A gripper's body hangs on a vertical 10 mm pole and turns about it. This part holds the upper pole bearing and passes the body's weight to it. Datum: pole axis, top of the deck below; mm.

1. Bearing 10 x 19 x 5, its underside at z 16.5. It carries 30 N down and up to 520 N sideways, any way.
2. The deck has two seats 1 deep, |x| 14.4 to 23.1, y ±10.6, with M3 inserts at x ±18.5, y ±6.
3. The casing's roof rests at z 23 and is held by four M3 screws from above on a 20 mm square.
4. Clear a gear on the pole, 27.6 across up to z 10.3, with a 19 hub up to z 16.1. Clear a second gear, 27.6 across, centred at y −24, up to z 14.2.
5. Indoors, dry. Yearly need: 150.

A bridge on two legs suits the seats and leaves front and back open to the gears. The legs' inner faces stand 14.5 mm from the axis, 0.7 mm clear of the turning teeth.

The side load governs. Each leg is 8.5 x 21 mm with two screw holes through it, which leaves a section modulus of about 250 mm³. With both ends held, 520 / 2 × 17.5 / 2 / 250 is about 9 MPa. The cap is printed in PETG, solid, top down with the legs upward, so this stress crosses the layers, where I allow 17 MPa.

The bearing enters from below into a seat bored to 18.92 mm after printing. A shoulder 1.5 mm thick rests on its outer ring and carries the 30 N.

The long screws' heads are sunk 3.5 mm, so the roof lies flat. The four roof inserts go in from the top, with 2.7 mm of wall to the bearing's seat.

The part in OpenSCAD (millimetres):

```openscad
// Wrist cap, about the pole's axis; the top of the deck, the brief's z 0, is at z = 181 here.

$fn = 96;

M3_CLEAR = 3.4;
M3_INSERT = 4.0;
LEAD_IN = 0.5;
TOP = 206;
WALL = 2;
TOP_SCREW_PITCH = 20;
BEARING_D = 19;
BEARING_W = 5;
BEARING_SEAT = 18.92;
SHOULDER_D = 17;
DECK_Z = [177, 181];
CAP_Z = [197.5, TOP - WALL];
CAP_HALF = 14.5;
LEG_X = 23;
LEG_Y = 10.5;
LEG_SUNK = 1;
CAP_SEAT_Z = 200.5;
CAP_SCREWS = [for (x = [-18.5, 18.5], y = [-6, 6]) [x, y]];

SIDES = [1, -1];
TOP_SCREWS = [for (y = [-1, 1], x = SIDES) [x * TOP_SCREW_PITCH / 2, y * TOP_SCREW_PITCH / 2]];

foot = DECK_Z[1] - LEG_SUNK;
cap_t = CAP_Z[1] - CAP_Z[0];
eps = 0.01;

module plate() {
    translate([0, 0, CAP_Z[0]])
        linear_extrude(cap_t)
            offset(r = 4)
                square([2 * CAP_HALF + 1 - 8, 2 * CAP_HALF - 8], center = true);
}

// Upright with rounded corners and a chamfer around its foot
module leg(r = 1, c = 0.3) {
    hull()
        for (x = [CAP_HALF + r, LEG_X - r], y = [-LEG_Y + r, LEG_Y - r])
            translate([x, y, foot]) {
                cylinder(h = c, r1 = r - c, r2 = r);
                translate([0, 0, c])
                    cylinder(h = CAP_Z[1] - foot - c, r = r);
            }
}

// Bearing seat, open below, with its lead-in and the shoulder above
module bearing_bore() {
    seat_r = BEARING_SEAT / 2;
    mouth_r = BEARING_D / 2 + LEAD_IN;
    lead_h = (mouth_r - seat_r) / tan(82 / 2);
    translate([0, 0, CAP_Z[0]])
        rotate_extrude()
            polygon([
                [0, -eps],
                [mouth_r, -eps],
                [mouth_r, 0],
                [seat_r, lead_h],
                [seat_r, BEARING_W],
                [SHOULDER_D / 2, BEARING_W],
                [SHOULDER_D / 2, cap_t + eps],
                [0, cap_t + eps]
            ]);
}

difference() {
    union() {
        plate();
        for (s = SIDES)
            rotate([0, 0, s > 0 ? 0 : 180])
                leg();
    }
    bearing_bore();
    for (p = TOP_SCREWS)
        translate([p[0], p[1], CAP_Z[0] - eps])
            cylinder(h = cap_t + 2 * eps, d = M3_INSERT);
    for (p = CAP_SCREWS)
        translate([p[0], p[1], 0]) {
            translate([0, 0, foot - eps])
                cylinder(h = CAP_Z[1] - foot + 2 * eps, d = M3_CLEAR);
            translate([0, 0, CAP_SEAT_Z])
                cylinder(h = CAP_Z[1] - CAP_SEAT_Z + eps, r = 3);
        }
}
```
